Front end of a servo motor: it bolts the motor to a machine and carries the front bearing, shaft seal and brake. Distances run rearward from the mounting face.
- Machine: spigot 95 j6, 3 mm high; four M8 screws on a 130 mm circle at 45°, put in from behind
- Housing: end face at 9 mm, bore 100 mm for 6 mm, then 98.4 mm; M4 threads on a 108 mm circle at 70, 110, 250 and 290°, with screw heads sunk below the mounting face; 3 mm dowel at 180°
- Seal 30 x 47 x 7, from 1.5 to 8.5 mm
- Bearing 62 x 16, from 11.5 to 27.5 mm, held both ways; a 0.5 mm shim behind it takes up the play
- Brake: face at 33 mm, four M4 screws on an 88 mm circle at 45°; its 62 mm pilot enters the bearing's seat by 2.5 mm
- Loads: 990 N across the bearing, 300 N rearward, 24 N m
- Warm running, IP65
- 10,000 a year

The part needs seats on one axis, and bosses on both sides. Die casting in A380 gives the bosses; turning gives the seats.

The mounting face is cored 5 mm deep round its bosses, which leaves a 4 mm web in place of a solid 9 mm plate. A hub reaches back to 33 mm. Four towers beside it take the brake's screws, each tied to the hub by a rib 3.5 mm thick at its root.

The bearing rests on a shoulder in front. Behind it is a 65 mm groove for a circlip, which takes the 300 N. A second groove, at mid-width, holds an O-ring that stops the outer ring creeping when the aluminium is warm.

The spigot into the housing is 99.96 mm across and 5 mm long. Its groove squeezes a 1.5 mm O-ring to 1.15 mm. The M4 heads sit in recesses 3.5 mm deep, so a 2.8 mm head stays below the mounting face.

CAD program (build123d, mm):

```python
"""Flange shield. Origin: the mounting face. Z points forward, to the machine, so distances rearward are negative. It carries the seal, the locating bearing and the brake."""

import math
from build123d import *

FLANGE, FLANGE_T, FLANGE_R = 116, 9, 10
PILOT_D, PILOT_H = 95, 3  # j6
BOLT_CIRCLE, BOLT_HOLE, SPOT_D, SPOT_DEPTH = 130, 9, 17, 0.5
DRAFT_OUT = 1.5
CORE_DRAFT = 2
CAST_R, EDGE_R, ROOT_R, LEAD_IN = 1.5, 1, 0.6, 0.6
PLAY = 0.04
CORD_DEPTH = 1.15
CORD_GROOVE = 2
BORE = 100
SPIGOT_L, SPIGOT_BORE, SPIGOT_MOUTH, SPIGOT_LAND = 5, 93, 93.6, 1.5
TIE_CIRCLE = 108
TIE_ANGLE = 70
TIE_D = 4
TIE_SEAT_D, TIE_SEAT_DEPTH = 7.8, 3.5  # for the heads in the mounting face
TIE_ANGLES = (TIE_ANGLE, 180 - TIE_ANGLE, 180 + TIE_ANGLE, -TIE_ANGLE)
DOWEL_L = 8
DOWEL_SLIP = 3.1
WEB_T, POCKET_RIM, POCKET_D, RECESS_D = 4, 3, 98, 90
SEAL_D = 47
SEAL_STOP_D = 43
NOSE_D = 55
NOSE_AT, SEAL_AT = -1, -8.5  # a hub on the shaft's shoulder runs 1 clear of the nose and 1.5 of the seal
FRONT_D = 62
FRONT_W = 16
FRONT_AT = -11.5
FRONT_ABUTMENT, FRONT_HUB_D = 56, 71
BORE_CLIP_D, BORE_CLIP_T, BORE_CLIP_GROOVE = 65, 2, 2.15  # DIN 472
BORE_SHIM_T = 0.5
TOWER_D, TOWER_DRAFT, TOWER_RIB_T, RIB_T, RIB_H = 9, 1, 3.5, 2.5, 4
TIE_BOSS_W, BOLT_BOSS_D, DOWEL_BOSS_W, CORNER_RIB_T, POCKET_R, POCKET_DRAFT = 12, 16, 5, 3, 1.2, 5
BRAKE_AT = -33
BRAKE_CIRCLE = 88
FRONT_MIDDLE = FRONT_AT - FRONT_W / 2
CLEAR = {3: 3.4, 4: 4.5}
TAP_DRILL = {3: 2.5, 4: 3.3, 5: 4.2, 8: 6.8}
TAPPED = {"cover": (3, 5.6), "arm": (3, 7), "socket": (3, 6.5), "brake": (4, 10), "earth": (4, 9), "tie": (TIE_D, 12)}  # thread, its depth
PITCH = {3: 0.5, 4: 0.7, 5: 0.8, 8: 1.25}
BOTTOM = (Align.CENTER, Align.CENTER, Align.MIN)
TOP = (Align.CENTER, Align.CENTER, Align.MAX)


def slope(angle):
    return math.tan(math.radians(angle))


def around(radius, angle, z=0):
    return (radius * math.cos(math.radians(angle)), radius * math.sin(math.radians(angle)), z)


def half_section(*corners):
    """A section to revolve about Z, through corners (radius, z) or (radius, z, fillet)."""
    with BuildSketch(Plane.XZ) as section:
        Polygon(*[corner[:2] for corner in corners], align=None)
        for r, z, *radius in corners:
            if radius:
                fillet(section.vertices().sort_by_distance((r, z, 0))[0], radius[0])
    return section.sketch


def ring_section(bore, outside, low, high):
    return half_section((bore / 2, low), (outside / 2, low), (outside / 2, high), (bore / 2, high))


def drill_depth(thread, depth):
    """The full diameter of a blind tap drill goes three pitches past the thread."""
    return depth + 3 * PITCH[thread]


def tapped_hole(thread, depth):
    """A blind tapped hole from z = 0 downward, with the point of a 140 degree drill."""
    core, floor = TAP_DRILL[thread] / 2, -drill_depth(thread, depth)
    section = half_section((0, 0), (thread / 2, 0), (thread / 2, -depth), (core, -depth), (core, floor), (0, floor - core * slope(20)))
    return Solid.revolve(section.face(), 360, Axis.Z)


def spigot_corners(base, way):
    """The outside of a shield's spigot with its O-ring groove, from the joint face to the tip."""
    r = (BORE - PLAY) / 2
    root = BORE / 2 - CORD_DEPTH
    groove = [(r, SPIGOT_LAND), (root, SPIGOT_LAND), (root, SPIGOT_LAND + CORD_GROOVE), (r, SPIGOT_LAND + CORD_GROOVE)]
    steps = [(r, 0), *groove, (r, SPIGOT_L - LEAD_IN), (r - LEAD_IN, SPIGOT_L)]
    return [(radius, base + way * height) for radius, height in steps]


def creep_groove(seat, middle):
    """For an O-ring that centres a bearing's outer ring and keeps it from creeping in the warm aluminium."""
    return ring_section(seat - 1, seat + 2 * CORD_DEPTH, middle - CORD_GROOVE / 2, middle + CORD_GROOVE / 2)


TIE_POINTS = [around(TIE_CIRCLE / 2, angle)[:2] for angle in TIE_ANGLES]
DOWEL_POINT = (-TIE_CIRCLE / 2, 0)
BORE_CLIP_AT = FRONT_AT - FRONT_W - BORE_SHIM_T - BORE_CLIP_T  # the groove's loaded flank
DOWEL_DEPTH = DOWEL_L / 2 + 1


def flange_pockets():
    """The mounting face is cored between its rim and the spigot, round the bosses of its holes."""
    span = FLANGE - POCKET_D + 2
    with BuildSketch() as pockets:
        RectangleRounded(FLANGE - 2 * POCKET_RIM, FLANGE - 2 * POCKET_RIM, FLANGE_R - POCKET_RIM)
        Circle(POCKET_D / 2, mode=Mode.SUBTRACT)
        with PolarLocations(BOLT_CIRCLE / 2, 4, 45):
            Rectangle(2 * span, CORNER_RIB_T, mode=Mode.SUBTRACT)
        with PolarLocations((BOLT_CIRCLE + span) / 2, 4, 45):
            SlotCenterToCenter(span, BOLT_BOSS_D, mode=Mode.SUBTRACT)
        with Locations(*TIE_POINTS):
            Rectangle(TIE_BOSS_W, span, mode=Mode.SUBTRACT)
        with Locations(DOWEL_POINT):
            Rectangle(span, DOWEL_BOSS_W, mode=Mode.SUBTRACT)
        tangent_r = math.hypot(BOLT_CIRCLE, BOLT_BOSS_D) / 2
        fillet([v for v in pockets.vertices() if abs(math.hypot(v.X, v.Y) - tangent_r) > 0.01], POCKET_R)
    return pockets.sketch


floor = WEB_T - FLANGE_T
hub_l = -FLANGE_T - BRAKE_AT
with BuildPart() as shield:
    with BuildSketch(Plane.XY.offset(-FLANGE_T)):
        RectangleRounded(FLANGE, FLANGE, FLANGE_R)
    extrude(amount=FLANGE_T, taper=DRAFT_OUT)
    fillet(shield.edges().group_by(Axis.Z)[-1], EDGE_R)
    # Centring spigot, and the spigot and bearing hub inside the housing
    revolve(half_section((0, 0), (PILOT_D / 2, 0), (PILOT_D / 2, PILOT_H - LEAD_IN), (PILOT_D / 2 - LEAD_IN, PILOT_H), (0, PILOT_H)), Axis.Z)
    revolve(half_section((0, -FLANGE_T + 1), (BORE / 2 - 1, -FLANGE_T + 1), *spigot_corners(-FLANGE_T, -1),
                         (SPIGOT_MOUTH / 2, -FLANGE_T - SPIGOT_L), (SPIGOT_BORE / 2, -FLANGE_T, EDGE_R),
                         (FRONT_HUB_D / 2 + hub_l * slope(DRAFT_OUT), -FLANGE_T, CAST_R), (FRONT_HUB_D / 2, BRAKE_AT), (0, BRAKE_AT)), Axis.Z)
    # Cored from the front, to keep the walls even
    recess = half_section((0, PILOT_H), (RECESS_D / 2, PILOT_H), (RECESS_D / 2 - 0.5, floor, CAST_R),
                          (NOSE_D / 2 + 0.4, floor, CAST_R), (NOSE_D / 2, NOSE_AT), (0, NOSE_AT))
    revolve(recess, Axis.Z, mode=Mode.SUBTRACT)
    for pocket in flange_pockets().faces():
        extrude(pocket, amount=-floor, dir=(0, 0, -1), taper=POCKET_DRAFT, mode=Mode.SUBTRACT)
    floors = shield.edges().filter_by_position(Axis.Z, floor - 0.01, floor + 0.01)
    fillet([edge for edge in floors if (edge @ 0.5).length > POCKET_D / 2], ROOT_R)
    # Four towers for the brake, ribbed to the hub, and low ribs between them
    with BuildSketch(Plane.XY.offset(-FLANGE_T)):
        with PolarLocations(BRAKE_CIRCLE / 2, 4, 45):
            Circle(TOWER_D / 2)
    extrude(amount=-hub_l, taper=TOWER_DRAFT)
    for count, start, width, height in ((4, 45, TOWER_RIB_T, hub_l - 2), (8, 22.5, RIB_T, RIB_H)):
        with BuildSketch(Plane.XY.offset(-FLANGE_T)):
            with PolarLocations((FRONT_HUB_D + SPIGOT_BORE) / 4, count, start):
                Rectangle((SPIGOT_BORE - FRONT_HUB_D) / 2 + 2, width)
        extrude(amount=-height, taper=CORE_DRAFT)
        fillet(shield.edges(Select.NEW), ROOT_R)
    # Seal seat, and bearing seat with its grooves for the O-ring and the circlip
    seats = half_section((0, NOSE_AT), (SEAL_D / 2 + LEAD_IN, NOSE_AT), (SEAL_D / 2, NOSE_AT - LEAD_IN), (SEAL_D / 2, SEAL_AT), (SEAL_STOP_D / 2, SEAL_AT),
                         (SEAL_STOP_D / 2, FRONT_AT + 1), (FRONT_ABUTMENT / 2, FRONT_AT + 1), (FRONT_ABUTMENT / 2, FRONT_AT),
                         (FRONT_D / 2, FRONT_AT), (FRONT_D / 2, BRAKE_AT + LEAD_IN), (FRONT_D / 2 + LEAD_IN, BRAKE_AT), (0, BRAKE_AT))
    revolve(seats, Axis.Z, mode=Mode.SUBTRACT)
    revolve(creep_groove(FRONT_D, FRONT_MIDDLE), Axis.Z, mode=Mode.SUBTRACT)
    with Locations(*TIE_POINTS):
        Cone(TIE_SEAT_D / 2, TIE_SEAT_D / 2 + TIE_SEAT_DEPTH * slope(POCKET_DRAFT), TIE_SEAT_DEPTH, align=TOP, mode=Mode.SUBTRACT)
    with Locations((0, 0, BORE_CLIP_AT)):
        Cylinder(BORE_CLIP_D / 2, BORE_CLIP_GROOVE, align=BOTTOM, mode=Mode.SUBTRACT)
    # Holes, from the back
    with Locations(Plane((0, 0, -FLANGE_T), x_dir=(1, 0, 0), z_dir=(0, 0, -1))):
        with PolarLocations(BOLT_CIRCLE / 2, 4, 45):
            CounterBoreHole(BOLT_HOLE / 2, SPOT_D / 2, SPOT_DEPTH)
        with Locations(*TIE_POINTS):
            Hole(CLEAR[TIE_D] / 2)
        with Locations(DOWEL_POINT):
            Cylinder(DOWEL_SLIP / 2, DOWEL_DEPTH, align=TOP, mode=Mode.SUBTRACT)
    with Locations(Plane((0, 0, BRAKE_AT), x_dir=(1, 0, 0), z_dir=(0, 0, -1))):
        with PolarLocations(BRAKE_CIRCLE / 2, 4, 45):
            add(tapped_hole(*TAPPED["brake"]), mode=Mode.SUBTRACT)

result = shield.part
```
